- Port propeller of a twin-screw bait boat. Seen from astern it turns anticlockwise to go ahead.
- The motor drives it directly, at about 6,400 rpm under way. Its continuous torque is 0.011 N m at 6,000 rpm, of which the shaft seal takes a little. The boat should pass 1 m/s, and start with about 3 N from each side.
- Shaft: 2.3 mm, with a flat 0.85 mm from its centre. The flat starts 30.5 mm aft of the motor's face, and an M2 thread for a lock nut starts at 37.5 mm.
- Just ahead of it ends a fixed cone, 8.6 mm across at its tip.
- It runs in a guard 45 mm wide inside.
- Weed, sand and the odd twig, in fresh water. 20,000 a year.

Torque limits this propeller before room does: the guard would pass a larger one, but the motor has only 0.011 N m. I settle on 34 mm across and 20 mm of pitch. At 6,400 rpm that pitch runs at 2.1 m/s, which leaves slip enough to push at 1 m/s and above. I expect it to ask about 0.010 N m at rest, seal included, and that is to be tested.

It has three left-handed blades, widest at two thirds of the radius. They thin from about 1.9 mm at the hub to 0.9 mm at the tip, with 0.6 mm edges that fill in the mould and survive sand. Each blade carries about 1 N some 8 mm out from the hub, only a few MPa at its root.

The hub is 8 mm across, to carry on the line of the cone, and 7 mm long, to fill the flat between its shoulder and the nut. A D-shaped bore takes the torque. Glass-filled nylon is stiff and tough enough for twigs. The mould parts along each blade's chord, so it needs no slides.

CAD program (CadQuery, mm):

```python
"""Port propeller. z points aft from the middle of the hub, which sits 34 mm aft of the motor's face."""

import math
import cadquery as cq

SHAFT_D = 2.3
SHAFT_FLAT = 0.85
PROP_PITCH = 20
HUB_D = 8
HUB_L = 7
BLADES = 3
BLADE_EDGE = 0.6
PORT_HAND = -1
BLADE = [(2.6, 1.9, 2.0), (5.5, 3.2, 1.7), (8.5, 4.2, 1.4), (11.2, 4.5, 1.2), (14, 3.9, 1.1), (15.8, 2.8, 1.0), (17, 1.3, 0.9)]  # (radius, half width, thickness)


def blade_rise(r, hand):
    return hand * PROP_PITCH / (2 * math.pi * max(r, 4))


def shaft_section(grow):
    radius, flat = SHAFT_D / 2 + grow, SHAFT_FLAT + grow
    half = math.sqrt(radius**2 - flat**2)
    return cq.Workplane("XY").moveTo(flat, half).threePointArc((-radius, 0), (flat, -half)).close()


hand = PORT_HAND

sections = []
for r, half, thick in BLADE:
    rise = blade_rise(r, hand)
    at = lambda u, up: (u, u * rise + up * math.hypot(1, rise) / 2)
    section = (
        cq.Workplane("YZ", origin=(r, 0, 0))
        .moveTo(*at(-half, BLADE_EDGE))
        .threePointArc(at(0, thick), at(half, BLADE_EDGE))
        .lineTo(*at(half, -BLADE_EDGE))
        .threePointArc(at(0, -thick), at(-half, -BLADE_EDGE))
        .close()
    )
    sections.append(section.val())
blade = cq.Workplane(obj=cq.Solid.makeLoft(sections))

tip = (HUB_D - 0.2) / 2
wide = tip + HUB_L / 2 * math.tan(math.radians(1.6))
screw = (
    cq.Workplane("XZ")
    .polyline([(0, -HUB_L / 2), (tip, -HUB_L / 2), (wide, 0), (tip, HUB_L / 2), (0, HUB_L / 2)])
    .close()
    .revolve(360, (0, 0, 0), (0, 1, 0))
)
for i in range(BLADES):
    screw = screw.union(blade.rotate((0, 0, 0), (0, 0, 1), i * 360 / BLADES))
screw = screw.cut(shaft_section(0.06).extrude(HUB_L, both=True))

result = screw
```
